- Two of these, one on each side, reinforce the open end of a telescopic boom and carry a roller under the sliding inner tube.
- Datum: the outer tube's end face and its lower face.
- The outer tube is 160 mm high and 120 mm wide. A 10 mm strap, 52 mm long from the end face, lies across its top between the ears.
- The roller turns on a 20 mm pin, 26 mm behind the end face and 10 mm below the lower face.
- A 10 x 24 mm block that stops the pin turning is welded to one outer face, centred 16.5 mm above the pin.
- A pipe clamp is held by one M8 bolt, 26 mm behind the end face and 80 mm above the lower face.
- Nothing may stand more than 5 mm beyond the end face or 15 mm above the tube.
- The roller presses down with 22 kN, shared by both ears.
- Outdoors; 300 a year.

The roller tries to push its pin down and away from the boom, so each ear works as a hanger with 11 kN in it. I run the plate up the full side of the tube and 10 mm past it, level with the top of the strap. The two ears and the strap then weld into a collar that holds the tube's mouth in shape.

The plate is 15 mm S355, laser-cut, 52 mm wide to match the strap and flush with the end face. The lower end is rounded at 26 mm about the pin, which leaves 16 mm of metal round the hole. Stresses are low: the hole bears 11,000 / (20 x 15) = 37 MPa. The thickness also gives the M8 clamp bolt enough thread without a nut, which couldn't be reached behind the plate.

Both ears have the clamp hole, so there is no left and right. The pin holes are drilled and reamed in line after welding.

The part in FreeCAD (millimetres):

```python
"""Collar ear, drawn flat, with the origin at the boom's rear pivot.

The outer tube's end face is at x = -1240 and its lower face at y = 110; x runs back along the boom and y up.
"""

import math
import FreeCAD as App
import Part
from FreeCAD import Vector

PIN_20_D = 20
OUTER = (160, 120, 6, 12)
BOOM_W = 190
MOUTH = -1240
BOOM_CHEEK_T = 15
COLLAR_W, STRAP_T = 52, 10
COLLAR_U = MOUTH + COLLAR_W / 2
ROLLER_W = 100
CORNER_R = 5


def polar(r, angle, centre=(0, 0)):
    return Vector(centre[0] + r * math.cos(math.radians(angle)), centre[1] + r * math.sin(math.radians(angle)), 0)


def arc(r, start, end, centre):
    return Part.Arc(polar(r, start, centre), polar(r, (start + end) / 2, centre), polar(r, end, centre)).toShape()


def hole(d, x, y):
    """Right through the plate."""
    return Part.makeCylinder(d / 2, BOOM_CHEEK_T + 2, Vector(x, y, -1))


OUTER_HIGH = BOOM_W + OUTER[0] / 2

top = OUTER_HIGH + STRAP_T
left, right = MOUTH, MOUTH + COLLAR_W

outline = Part.Wire([
    arc(COLLAR_W / 2, 180, 360, (COLLAR_U, ROLLER_W)),
    Part.LineSegment(Vector(right, ROLLER_W, 0), Vector(right, top - CORNER_R, 0)).toShape(),
    arc(CORNER_R, 0, 90, (right - CORNER_R, top - CORNER_R)),
    Part.LineSegment(Vector(right - CORNER_R, top, 0), Vector(left + CORNER_R, top, 0)).toShape(),
    arc(CORNER_R, 90, 180, (left + CORNER_R, top - CORNER_R)),
    Part.LineSegment(Vector(left, top - CORNER_R, 0), Vector(left, ROLLER_W, 0)).toShape(),
])
part = Part.Face(outline).extrude(Vector(0, 0, BOOM_CHEEK_T))
part = part.cut(hole(PIN_20_D, COLLAR_U, ROLLER_W))
part = part.cut(hole(8, COLLAR_U, BOOM_W))

result = part
Part.show(result)
```
